- Closes the top of a mobile robot's base round its lifting unit; visible, wiped clean, indoors at up to 20 K from assembly temperature.
- Datum: floor between the drive wheels; x across, y along, z up, mm.
- Frame's top plate: z 193, reaching x ±192, y ±277; M4 threads at (±90,±248).
- Lifting unit: plate 328 × 458 on the same face. Its housing starts at z 197 and overhangs the plate's ends to y ±315. The overhangs are open below, at x ±90 out to y ±270.
- Light strip round the edge: top z 184, outside x ±231.2, tips y ±351, ends swept 10°.
- Lifting eyes, collar 20 mm, screw into the plate at (±182,±265). The holes are plugged in use.
- Screws with captive 12 mm washers at (±210,±155), z 172, must come out with this cover in place.
- 300 a year; no budget for a large moulding tool.

One shallow dish covers the whole top, and at 300 a year it is vacuum formed in 3 mm ABS and routed. Its top lies at z 196, so it rests on the steel plate at z 193 and stays 1 mm under the lift's housing. Outside the plate it slopes down at 24° to the light strip. The slope lets it leave the mould and sheds dirt. A gap of 0.3 mm remains above the strip.

The opening is 330 × 460 mm, 1 mm clear of the lifting unit all round. The four fixing screws sit under the housing's overhang and are hidden. Their heads, 2.2 mm high on 1 mm washers, stand in its open underside. Their holes are 5.5 mm for M4. ABS grows by about 0.08 mm per metre and kelvin, which is 0.4 mm at 248 mm and 20 K, and the hole gives 0.75.

Holes of 22 mm pass the lifting eyes' collars. Holes of 13 mm let a driver in and the 12 mm washers out.

The part in build123d (millimetres):

```python
"""Top cover."""

import math
from build123d import *

WIDTH = 500
LENGTH = 740
VEE = 10  # each half of a nose is swept back by this angle
BUMPER_NOSE_R = 130
WALL, SEAM = 3, 0.6  # thickness of the formed covers and the gap between them
SHELL_TOP = 172
SHELL_LEAN = 3
SHELL_R, SHELL_NOSE_R = 84, 118
SHELL_EDGE_R = 4  # the hot sheet rounds the upper edge
STRIP_W, STRIP_TOP = 231.2, 184
COVER_TOP, COVER_RIM_Z, COVER_KNEE_W, COVER_KNEE_R = 196, 185.6, 207.5, 40
COVER_SCREW = (90, 248)  # under the housing caps
PLUG_X = 182
PLUG_Y, PLUG_HOLE, DRIVER_HOLE = 265, 22, 13  # beyond the housing's corners, where a DIN 580 eye turns freely
PLATE = 5
CROSS_Y = 185
POST_W = 70
SHELL_SCREW_X = 210
LIFT_BASE_W, LIFT_BASE_L = 164, 229


def cos(angle):
    return math.cos(math.radians(angle))


def tan(angle):
    return math.tan(math.radians(angle))


BASE_REACH = (LENGTH / 2 - BUMPER_NOSE_R) * cos(VEE) + BUMPER_NOSE_R - WIDTH / 2  # a nose face lies this much further out than a side
POST_Y = CROSS_Y + PLATE - POST_W / 2
CLEAR = {3: 3.4, 4: 4.5, 5: 5.5, 6: 6.6, 8: 9, 12: 13}  # clearance holes by thread


def pair(u, v):
    return [(u, v), (-u, v)]


def four(u, v):
    return pair(u, -v) + pair(u, v)


SHELL_SCREWS = four(SHELL_SCREW_X, POST_Y)
LIFTING_EYES = four(PLUG_X, PLUG_Y)


def level(z):
    """Sketch in x and y; extrudes upward."""
    return Plane.XY.offset(z)


def discs(plane, points, d):
    with BuildSketch(plane, mode=Mode.PRIVATE) as circles:
        with Locations(*points):
            Circle(d / 2)
    return circles.sketch


def pads(plane, points, length, width, radius=0):
    with BuildSketch(plane, mode=Mode.PRIVATE) as rectangles:
        with Locations(*points):
            RectangleRounded(length, width, radius) if radius else Rectangle(length, width)
    return rectangles.sketch


def holes(plane, points, d, depth):
    """Holes that go in against the plane's normal."""
    extrude(discs(plane, points, d), amount=-depth, mode=Mode.SUBTRACT)


def windows(plane, points, length, width, depth, radius=0):
    extrude(pads(plane, points, length, width, radius), amount=-depth, mode=Mode.SUBTRACT)


def hexagon(half, reach):
    nose = (half + reach) / cos(VEE)
    shoulder = nose - half * tan(VEE)
    return [(0, -nose), (half, -shoulder), (half, shoulder), (0, nose), (-half, shoulder), (-half, -shoulder)]


def plan(half, corner_r, nose_r, reach):
    """The outline of the robot from above: straight sides, a V with a round tip at each end."""
    with BuildSketch(mode=Mode.PRIVATE) as outline:
        Polygon(*hexagon(half, reach), align=None)
        fillet([v for v in outline.vertices() if abs(v.X) > 1], corner_r)
        fillet([v for v in outline.vertices() if abs(v.X) < 1], nose_r)
    return outline.sketch


def upper_plan(half):
    """Parallel to the light strip."""
    return plan(half, SHELL_R + half - STRIP_W, SHELL_NOSE_R + half - STRIP_W, BASE_REACH)


def cover_body(inset, z):
    """The dome of the top cover, that far under its skin, from z up."""
    slope = math.degrees(math.atan2(COVER_TOP - COVER_RIM_Z, STRIP_W - COVER_KNEE_W))
    rim_z = COVER_RIM_Z - inset * tan(45 - slope / 2)
    with BuildPart(mode=Mode.PRIVATE) as body:
        for half, height in ((STRIP_W - inset + (rim_z - z) * tan(SHELL_LEAN), z), (STRIP_W - inset, rim_z), (COVER_KNEE_W - inset * tan(slope / 2), COVER_TOP - inset)):
            with BuildSketch(level(height)):
                add(upper_plan(half))
        loft(ruled=True)
        fillet(body.edges().filter_by_position(Axis.Z, rim_z - 0.01, rim_z + 0.01), SHELL_EDGE_R - inset)
        fillet(body.faces().sort_by(Axis.Z)[-1].edges(), COVER_KNEE_R - inset)
    return body.part


with BuildPart() as cover:
    add(cover_body(0, SHELL_TOP))
    add(cover_body(WALL, SHELL_TOP - 1), mode=Mode.SUBTRACT)
    split(bisect_by=level(STRIP_TOP + SEAM / 2))
    windows(level(COVER_TOP), [(0, 0)], 2 * LIFT_BASE_W + 2, 2 * LIFT_BASE_L + 2, 2 * WALL, 6)
    holes(level(COVER_TOP), four(*COVER_SCREW), CLEAR[5], 2 * WALL)
    holes(level(COVER_TOP), LIFTING_EYES, PLUG_HOLE, 2 * WALL)
    holes(level(COVER_TOP), SHELL_SCREWS, DRIVER_HOLE, 3 * WALL)  # the shells come off with cover and lift in place

result = cover.part
```
